IP66 at a cabinet latch depends on this seal between the latch's plastic rear cover and the door's painted inner face. It sits in a groove 2.8 mm wide with 0.4 mm corner radii at its floor, whose centre line is a rectangle of 32.2 x 145.7 mm with 4.1 mm corners; when the cover's hard lip meets the door, the groove's floor is 2.9 mm from it. Three screws of about 700 N each must close it, it has to stay in the cover whenever a technician takes that off, and the yearly need is 50,000.

A plain square cord would fill the groove and push back hard, and three screws some 40 to 75 mm apart might not close it evenly. I use a slim bead on a wide foot, compression moulded in EPDM of 40 Shore A.

The bead tapers from 1.8 to 1.3 mm and has a rounded tip. Unsqueezed, the section is 3.6 mm high, so closing to 2.9 mm squeezes it by 19%. Its area is about 6.7 mm² in a space of 8.1, or 83%, so the rubber has room to bulge.

The foot is 0.8 mm thick and 3.1 mm wide, 0.3 mm more than the groove. It is pinched there and stays in when the cover comes off, without glue. Its lower corners are rounded by 0.4 mm to match the groove.

The mould parts at the foot, which keeps flash away from the sealing tip.

The model, in FreeCAD:

```python
"""Cup gasket. A thin foot that is pinched in the cup's groove, and a bead with room to bulge; 40 Shore A, drawn unsqueezed."""

import math

import FreeCAD as App
import Part
from FreeCAD import Vector

CUP_W, CUP_L, CUP_TOP, CUP_R = 37, 150.5, 37.8, 6.5
SEAT_R = 0.4
GROOVE_IN = 1
GROOVE_W = 2.8
GROOVE_Z = -3.6

foot, root, tip = 0.8, 1.8, 1.3
foot_w = GROOVE_W + 0.3


def rounded_wire(corners):
    """Closed wire around (point, radius) corners, starting with the line into the first corner."""
    bends = []
    for i, (p, radius) in enumerate(corners):
        a = (corners[i - 1][0] - p).normalize()
        b = (corners[(i + 1) % len(corners)][0] - p).normalize()
        half = a.getAngle(b) / 2
        t = radius / math.tan(half)
        inward = (a + b).normalize()
        middle = p + inward * (radius / math.sin(half) - radius)
        bends.append((p + a * t, middle, p + b * t))

    edges = []
    for i, (p, radius) in enumerate(corners):
        edges.append(Part.LineSegment(bends[i - 1][2], bends[i][0]).toShape())
        if radius > 0:
            edges.append(Part.Arc(*bends[i]).toShape())
    return Part.Wire(edges)


# centreline of the groove
track_w = CUP_W - 2 * GROOVE_IN - GROOVE_W
track_l = CUP_L - 2 * GROOVE_IN - GROOVE_W
r = CUP_R - GROOVE_IN - GROOVE_W / 2
start = Vector(track_w / 2, CUP_TOP - CUP_L / 2 + track_l / 2 - r, 0)

top = start.y + r
path = rounded_wire([
    (Vector(track_w / 2, top - track_l, 0), r),
    (Vector(-track_w / 2, top - track_l, 0), r),
    (Vector(-track_w / 2, top, 0), r),
    (Vector(track_w / 2, top, 0), r),
])

shape = rounded_wire([
    (start + Vector(-foot_w / 2, 0, GROOVE_Z), SEAT_R),
    (start + Vector(foot_w / 2, 0, GROOVE_Z), SEAT_R),
    (start + Vector(foot_w / 2, 0, GROOVE_Z + foot), 0),
    (start + Vector(root / 2, 0, GROOVE_Z + foot), 0),
    (start + Vector(tip / 2, 0, 0), 0.5),
    (start + Vector(-tip / 2, 0, 0), 0.5),
    (start + Vector(-root / 2, 0, GROOVE_Z + foot), 0),
    (start + Vector(-foot_w / 2, 0, GROOVE_Z + foot), 0),
])

gasket = path.makePipeShell([shape], True, False).removeSplitter()

result = gasket
Part.show(result)
```
